- Covers the back of a gimbal's roll motor, where cables bend into its hollow shaft.
- It sits on the rear face of a 2 mm sheet arm, 28 mm wide. Datum: the roll axis on that face.
- The motor is on the sheet's other side, with four M2.5 threads, 3.6 mm deep, on a 19 mm circle at 45° to the arm's edges. Two opposite ones already hold button-head screws, 1.4 mm high. The other two are free for this part.
- In the middle is a cable bush with a flange 10.5 mm across and 0.8 mm high. Three looms up to 1.4 mm thick come down the arm from above and turn into it.
- The face is 37 mm behind the pan axis, and the roll axis lies 4 mm beside it. A battery 46 mm wide drops past 50 mm behind the pan axis, with the gimbal turned up to 60° either way.
- Drizzle; 100 a year.

The battery's path sets the height. With a 28 mm square cap the outer corner lies 18 mm beside the pan axis. At 7 mm high it swings at √(44² + 18²) = 47.5 mm, inside the 50 mm. At 12 mm it would reach 52 mm and catch the pack.

So it is a 7 mm lid, printed in PA12, with 1.4 mm side walls, a 1.8 mm roof and 5.2 mm of room inside. That clears the bush's flange and the two fixed screw heads and leaves the looms space to turn. They enter by a mouth 14 mm wide in the upper edge, open toward the sheet, so the cap goes on after the wiring.

That mouth also lets drizzle in from above. Behind a closed lower edge, water could stand 7 mm deep in the cap, up to the bush that leads into the motor's shaft. So the middle of the lower edge has a drain notch 4 mm wide and 2 mm high, open toward the sheet.

Two solid posts stand over the free threads. M2.5 × 10 screws seat 5 mm up, with their heads sunk below the top, pass the 2 mm sheet and take 3 mm of thread. They hold cap and motor together. The outer edges are rounded by 2.5 mm.

The part in build123d (millimetres):

```python
"""Roll cap."""

import math
from build123d import *

UP = (Align.CENTER, Align.CENTER, Align.MIN)
DOWN = (Align.CENTER, Align.CENTER, Align.MAX)
CLEAR_M25 = 2.9
ARM_W = 28
ARM_CORNER = 6
GIMBAL_PCD = 19
ROLL_CAP_H = 7
CAP_WALL = 1.4
CAP_SEAT = 5
CAP_MOUTH = 14
CAP_DRAIN_W = 4
CAP_DRAIN_H = 2


def on_diagonals(pcd):
    return [(i * pcd / math.sqrt(8), k * pcd / math.sqrt(8)) for i, k in ((1, 1), (-1, -1), (-1, 1), (1, -1))]


GIMBAL_HOLES = on_diagonals(GIMBAL_PCD)
high = ROLL_CAP_H

room = high - CAP_WALL - 0.4
with BuildPart() as cap:
    with BuildSketch():
        RectangleRounded(ARM_W, ARM_W, ARM_CORNER)
    extrude(amount=high)
    fillet(cap.edges().group_by(Axis.Z)[-1], 2.5)
    with BuildSketch():
        RectangleRounded(ARM_W - 2 * CAP_WALL, ARM_W - 2 * CAP_WALL, ARM_CORNER - CAP_WALL)
        with Locations(*GIMBAL_HOLES[2:]):
            Circle(3.9, mode=Mode.SUBTRACT)
    extrude(amount=room, mode=Mode.SUBTRACT)
    with Locations((0, ARM_W / 2, 0)):
        Box(CAP_MOUTH, 4 * CAP_WALL, ROLL_CAP_H - CAP_WALL - 0.4, align=UP, mode=Mode.SUBTRACT)
    with Locations((0, -ARM_W / 2, 0)):  # drains the drizzle that comes in by the mouth
        Box(CAP_DRAIN_W, 4 * CAP_WALL, CAP_DRAIN_H, align=UP, mode=Mode.SUBTRACT)
    with Locations(*[(x, y, CAP_SEAT) for x, y in GIMBAL_HOLES[2:]]):
        Cylinder(CLEAR_M25 / 2, CAP_SEAT, align=DOWN, mode=Mode.SUBTRACT)
        Cylinder(5.2 / 2, high, align=UP, mode=Mode.SUBTRACT)

result = cap.part
```
